- Fixed half of a door hinge: it stands on a cross beam and holds the pin on which a swing-up door turns through 85°.
- Datum, in mm: the hinge axis, with y rearwards, z up and x from the post's mid-plane.
- Beam: front face at y 7.5, z −47 to −27, 12 thick; two 4.5 holes at x 0, z −42 and −32, for M4 screws from behind.
- Pin: 5 mm shoulder screw, turning with the door. The door arm's face is at x 4.5, the screw head's at x −5.5; on the other side of the door this is mirrored.
- Door strip: its inner faces pass 6.5 from the axis, in front and above when shut, behind when open. From z −12 to −21 the shut door reaches y −4.8.
- Load: a hand pushing the open door against its end stop, (30 × 266 / 75 + 30) / 2 = 68 N per post, in any direction.
- Opened several times a day for years, without grease.
- Two per instrument, 200 a year.

The door's strip swings round this post at only 6.5 mm from the axis, so the post must be slim at the top. The eye has a 5.5 mm radius and the neck's back lies 5.5 mm behind the axis. Both leave 1 mm.

I mill it from aluminium 6061-T6, 8 mm thick. That leaves 0.5 mm to the arm and 1.5 mm to the screw head. The post is symmetrical, so the same piece serves both sides.

The neck is 8 mm deep. With 68 N at the pin, 21 mm above its foot, it sees 68 × 21 / (8 × 8² / 6) = 17 MPa.

The foot is 20 mm high, like the beam, and 10 mm deep, with two M4 threads right through.

The pin's hole is reamed to 5 mm for a close running fit; the pressure in it is 68 / (5 × 8) = 1.7 MPa. Black anodising protects the side faces, where the arm can rub.

The part in FreeCAD (millimetres):

```python
"""Hinge post. The hinge axis, the brief's datum, lies at y 37.5, z 487 here; x is the same."""

import math

import FreeCAD as App
import Part
from FreeCAD import Vector

HINGE = (37.5, 487)
POST_T = 8
BEAM_W = 12
BEAMS = [(51, 450), (362, 458)]
RIGHT = Vector(1, 0, 0)
BACK = Vector(0, 1, 0)

back, z = BEAMS[0][0] - BEAM_W / 2, BEAMS[0][1]
x = -POST_T / 2

# The round eye meets the front of the post here
eye_r = 5.5
neck = HINGE[1] - math.sqrt(eye_r**2 - (HINGE[0] - (back - 10))**2)

outline = Part.makePolygon([
    Vector(x, back - 10, neck),
    Vector(x, back - 10, z - 10),
    Vector(x, back, z - 10),
    Vector(x, back, z + 10),
    Vector(x, 43, z + 16),
    Vector(x, 43, HINGE[1]),
])
eye = Part.Arc(
    Vector(x, 43, HINGE[1]),
    Vector(x, HINGE[0], HINGE[1] + eye_r),
    Vector(x, back - 10, neck),
).toShape()
side = Part.Face(Part.Wire(outline.Edges + [eye]))
post = side.extrude(RIGHT * POST_T)

corners = [Vector(0, back - 10, neck), Vector(0, 43, z + 16)]
edges = [e for e in post.Edges if any(e.CenterOfMass.distanceToPoint(p) < 0.01 for p in corners)]
post = post.makeFillet(4.5, edges)

pin = Part.makeCylinder(5 / 2, POST_T + 2, Vector(x - 1, *HINGE), RIGHT)
screws = [Part.makeCylinder(4 / 2, 10, Vector(0, back, level), BACK * -1) for level in (z - 5, z + 5)]
post = post.cut([pin] + screws)

result = post
Part.show(result)
```
